However hard a child tightens it, this stub axle must let its toy wheel spin. With the outer face of the leg as datum, the leg is 3.3 mm thick with a 13.8 mm hole, a 6 mm nut (mouth 13.9 mm, 17 mm across flats) lies on each side of it, the wheel's hub is 12.9 mm long with a 15.1 mm bore and starts just outside the outer nut, and the opposite wheel's axle begins 16.5 mm inboard. The wheel puts up to 43 N on the axle 17.9 mm outboard, the thread is right-handed, 13 mm outside, 11 mm at the root and 3 mm pitch, moulds cannot unscrew, and 200,000 are made a year.

The nuts must lock the axle to the leg without squeezing the hub. The hub therefore runs on a journal 14.8 mm across and 13.5 mm long that ends in a square shoulder. The outer nut's mouth is smaller than the journal, so the nut stops there, and 0.6 mm of end play always remains between nut and flange.

From the flange to the tip the axle is 35.2 mm long. That takes it through both nuts and the leg and stops it 0.8 mm short of its opposite number. The 22 mm flange keeps the wheel on, and the 17 mm hexagon fits the wrench.

At the leg the wheel's load gives 43 N × 17.9 mm = 770 N mm on a hollow section of about 107 mm³, only 7 MPa, so ABS is ample. The mould splits along the axle to free the thread, and cores from both ends thin the shank.

The part in CadQuery (millimetres):

```python
"""Axle bolt. The flange's inner face is on z = 0 and +Z points outboard; the leg's outer face, the brief's datum, lies at z = -19.5."""

from math import cos, radians, tan
import cadquery as cq

GRID = 25
HOLE_D = 13.8
WALL = 2
DRAFT = 0.6
LEAD_IN = 0.4  # chamfer of tips and mouths
THREAD_D = 13
ROOT_D = 11
LEAD = 3
CREST_W = 0.7
FLANK = 0.4  # slope of each flank
RIDGE_SINK = 0.25  # the ridge's foot lies this far within its shank
RUN_IN = 1.25  # from a bolt's tip to the start of its ridge
HEX_AF = 17
HEX_CORNER_R = 1
HEX_EDGE_R = 0.6
BOLT_HEAD_H = 7.7
FLANGE_D = 22
FLANGE_H = 1.2
SOCKET_D = 13
SOCKET_FLOOR = 2.6
CROSS_L, CROSS_W, CROSS_DEEP = 10, 2.2, 1.8  # cross slot for the set's screwdriver
CORE_D = 7.2
TIP_SLOT_W, TIP_SLOT_DEEP = 1.8, 0.8
AXLE_L = 35.2
JOURNAL_D = 14.8  # its end is the shoulder on which the outer nut stops
JOURNAL_ROOT = 0.6  # chamfer between that shoulder and the thread
NUT_H = 6
STRIP_T = 3.3
BLOCK_OVER = 0.6
COLUMN_W = GRID + BLOCK_OVER
AXLE_GAP = 0.8  # between the two tips
LEG_X = (COLUMN_W + STRIP_T) / 2
AXLE_HEAD_X = AXLE_GAP / 2 + AXLE_L
AXLE_SHOULDER_X = LEG_X + STRIP_T / 2 + NUT_H
JOURNAL_L = AXLE_HEAD_X - AXLE_SHOULDER_X  # longer than the hub by the wheel's end play


def lean(length, angle=DRAFT):
    return length * tan(radians(angle))


def turned(*corners, rounds=()):
    """A closed outline revolved about Z; rounds gives (corner number, radius)."""
    outline = cq.Sketch().polygon([*corners, corners[0]])
    for number, radius in rounds:
        corner = cq.selectors.NearestToPointSelector((*corners[number], 0))
        outline = outline.reset().vertices(corner).fillet(radius)
    return cq.Workplane("XZ").placeSketch(outline.reset()).revolve(360, (0, 0), (0, 1))


def ridge():
    """One turn of thread ridge that starts on +X at z = 0."""
    crest = THREAD_D / 2
    foot = ROOT_D / 2 - RIDGE_SINK
    half = CREST_W / 2 + FLANK * (crest - foot)
    path = cq.Wire.makeHelix(LEAD, LEAD, foot)
    return (
        cq.Workplane("XZ")
        .polyline([(foot, -half), (crest, -CREST_W / 2), (crest, CREST_W / 2), (foot, half)])
        .close()
        .sweep(path, isFrenet=True)
    )


def tip(z, inward):
    """Corners of a shank's chamfered, slightly pointed end, from the axis outward."""
    r, rise = ROOT_D / 2, lean(ROOT_D / 2)
    return (0, z), (r - LEAD_IN, z + inward * rise), (r, z + inward * LEAD_IN)


def core_hole(mouth, floor):
    narrow = CORE_D / 2 - lean(abs(mouth - floor))
    return turned((0, mouth), (CORE_D / 2, mouth), (narrow, floor), (0, floor), rounds=[(2, 1)])


length = AXLE_L
collar = JOURNAL_L
head_h = BOLT_HEAD_H

seat_r, seat_h = FLANGE_D / 2, FLANGE_H
root_r, collar_r = ROOT_D / 2, JOURNAL_D / 2
run_out = [(root_r, -collar - JOURNAL_ROOT), (root_r + JOURNAL_ROOT, -collar)]
shank = [*tip(-length, 1), *run_out, (collar_r, -collar), (collar_r, 0)]
seat = [(seat_r, lean(seat_r - collar_r)), (seat_r, seat_h), (0, seat_h)]

hexagon = cq.Sketch().regularPolygon(HEX_AF / 2 / cos(radians(30)), 6).vertices().fillet(HEX_CORNER_R).reset()
part = (
    cq.Workplane("XY", origin=(0, 0, seat_h))
    .placeSketch(hexagon)
    .extrude(head_h - seat_h, taper=DRAFT)
    .faces(">Z")
    .edges()
    .fillet(HEX_EDGE_R)
    .rotate((0, 0, 0), (0, 0, 1), 30)
)
part = part.union(turned(*shank, *seat, rounds=[(len(shank), 0.4), (len(shank) + 1, 0.5)]))

socket_r = SOCKET_D / 2
part = part.cut(
    turned(
        (0, head_h),
        (socket_r + 0.3, head_h),
        (socket_r, head_h - 0.3),
        (socket_r - lean(head_h), SOCKET_FLOOR),
        (0, SOCKET_FLOOR),
        rounds=[(3, 0.8)],
    )
)

slot = (
    cq.Workplane("XY", origin=(0, 0, SOCKET_FLOOR))
    .placeSketch(cq.Sketch().rect(CROSS_L, CROSS_W).vertices().fillet(0.5).reset())
    .extrude(-CROSS_DEEP)
)
for turn in (0, 90):
    part = part.cut(slot.rotate((0, 0, 0), (0, 0, 1), turn))

part = part.cut(core_hole(SOCKET_FLOOR, (WALL - length) / 2))
part = part.cut(core_hole(-length, -(WALL + length) / 2))

# The turns of the thread; the last runs into the collar.
count = int((length - RUN_IN - collar + LEAD / 2) / LEAD)
coil = ridge().rotate((0, 0, 0), (0, 0, 1), 90)
for k in range(count):
    part = part.union(coil.translate((0, 0, RUN_IN - length + k * LEAD)))

part = part.cut(cq.Workplane("XY", origin=(0, 0, -length)).box(TIP_SLOT_W, HOLE_D, 2 * TIP_SLOT_DEEP))

result = part
```
